Air from a fan on the side of a robot's tower has to turn upward into a duct. Design the piece between them. x is outward from the robot's middle, y ahead, z above ground.

- It seats on a plate's inner face at x = 150. The plate's top edge is at z = 546.
- Airway in the plate: 114 mm round, at y = 60, z = 474. Four nuts, 8 mm across and 2 high, stand round it on a 105 mm square.
- M4 threads for this part: y = -7 and 127, z = 510.
- Duct: flat PVC, 54 × 110 mm outside, 1.5 mm wall, upright, centre x = 149, y = 60. Its lower end is at z = 582.
- Cables run inboard of x = 100.
- Fingers must not reach the fan from inside.
- Clean air up to 60 °C; almost no load.
- 48 a year; one shape for both sides if possible.

The duct's centre is almost over the plate's inner face, so half of it overhangs the plate. The elbow therefore rises inside to z = 548, just clear of the plate's edge, and only then widens outward to x = 178.

Below, it is a box 44 mm deep with 2 mm walls and a 116 mm square mouth, which also clears the four nuts. The passage is narrowest where it turns past the plate's edge: 34 × 116 mm, about seven tenths of the duct's bore. The air flow is therefore to be measured. The slanted lower edge leads the air upward. The closed box also keeps fingers out of the fan.

At the top, an 18 mm deep socket of 55 × 111 mm takes the duct with 0.5 mm all round for adhesive, and the duct stands on its floor. A thin glue line of 0.15 mm would be too tight: over 110 mm, sintered nylon can come out 0.3 mm small, which uses up all of that play, and a duct slightly over size then will not enter. The socket's thinnest walls are 1.8 mm. Two lugs, 4 mm thick, take the M4 screws.

Everything is symmetrical about y = 60, so the same piece, turned half round, fits the other side. Sintered PA12 makes this hollow shape in one piece without a tool.

The part in build123d (millimetres):

```python
"""Fan elbow. Turns the fan's air up into the duct, and shuts the fan in. It is drawn on the left, and serves both sides."""

import math
from build123d import *

DUCT_GAP = 0.5  # glue line round the duct, with room for the tolerance of sintered nylon
CLEAR = {3: 3.4, 4: 4.5, 5: 5.5, 6: 6.6, 8: 9}  # clearance holes
POST = 30
POST_X = 135
POST_OUT = POST_X + POST / 2
FAN = (120, 25)
FAN_AT = (60, 474)
HOOD_WALL = 2
DUCT, DUCT_WALL, DUCT_X, DUCT_Z, DUCT_SOCKET = (54, 110), 1.5, 149, 582, 18  # flat ventilation duct from each fan up into the head
ELBOW_SIDE = ((128, 412), (POST_OUT, 412), (POST_OUT, 548), (178.3, 570), (178.3, 600), (119.7, 600), (119.7, 572), (106, 545), (106, 440))  # (x, z)
ELBOW_SCREWS = [(FAN_AT[0] + s * 67, 510) for s in (1, -1)]
ELBOW_LUG = 4
ACROSS = (-300, 300)
LEFT = (1, 0, 0)


def outline(points):
    """A face in XY through (u, v) or (u, v, corner radius)."""
    face = Face(Wire.make_polygon([p[:2] for p in points]))
    for u, v, *r in points:
        if r and r[0] > 0:
            face = face.fillet_2d(r[0], [face.vertices().sort_by_distance((u, v, 0))[0]])
    return face if face.normal_at().Z > 0 else -face


def grown(points, by):
    """The corners of an anticlockwise outline, moved outward."""
    out = []
    for a, p, b in zip((points[-1], *points), points, (*points[1:], points[0])):
        into, away = (Vector(*p[:2]) - Vector(*a[:2])).normalized(), (Vector(*b[:2]) - Vector(*p[:2])).normalized()
        q = Vector(*p[:2]) + Vector(into.Y + away.Y, -into.X - away.X) * (by / (1 + into.dot(away)))
        out.append((q.X, q.Y, *(max(r + math.copysign(1, into.cross(away).Z) * by, 0.5) for r in p[2:])))
    return out


def block(x, y, z):
    """A box between three pairs of limits."""
    return Solid.make_box(x[1] - x[0], y[1] - y[0], z[1] - z[0], Plane((x[0], y[0], z[0])))


def pane(size, radius, at=(0, 0)):
    """A rectangle with round corners about a point."""
    return outline([(at[0] + u * size[0] / 2, at[1] + v * size[1] / 2, radius) for u, v in ((-1, -1), (1, -1), (1, 1), (-1, 1))])


def facing(point, way, across=None):
    """A place whose z points that way."""
    return Plane(origin=point, x_dir=across, z_dir=way).location


def rod(place, d, start, end):
    """A cylinder along the z of a place."""
    return Solid.make_cylinder(d / 2, end - start, Plane(place).offset(start))


def bar(place, size, radius, start, end):
    """A pad with round corners along the z of a place."""
    return Solid.extrude(Plane(place).offset(start) * pane(size, radius), Plane(place).z_dir * (end - start))


def through(face, y):
    """An outline in x and z, drawn out between two values of y."""
    return Solid.extrude(Plane.XZ.offset(-y[0]) * face, (0, y[1] - y[0], 0))


y, duct = (FAN_AT[0] - FAN[0] / 2, FAN_AT[0] + FAN[0] / 2), Pos(DUCT_X, FAN_AT[0])
with BuildPart() as part:
    add(through(outline(ELBOW_SIDE), y))
    add([block((POST_OUT - ELBOW_LUG, POST_OUT), (at - 8, at + 8), (z - 8, z + 8)) for at, z in ELBOW_SCREWS])
    add(through(outline(grown(ELBOW_SIDE, -HOOD_WALL)), (y[0] + HOOD_WALL, y[1] - HOOD_WALL)) & block(ACROSS, y, (0, DUCT_Z - 4)), mode=Mode.SUBTRACT)
    add([bar(facing((POST_OUT, *FAN_AT), LEFT), (FAN[0] - 2 * HOOD_WALL,) * 2, 0, -HOOD_WALL - 1, 1), bar(duct, [side - 2 * DUCT_WALL for side in DUCT], 2, DUCT_Z - 5, DUCT_Z),
         bar(duct, [side + 2 * DUCT_GAP for side in DUCT], 3, DUCT_Z, DUCT_Z + DUCT_SOCKET + 1),
         *(rod(facing((POST_OUT, *at), LEFT), CLEAR[4], -ELBOW_LUG, 0) for at in ELBOW_SCREWS)], mode=Mode.SUBTRACT)

result = part.part
```
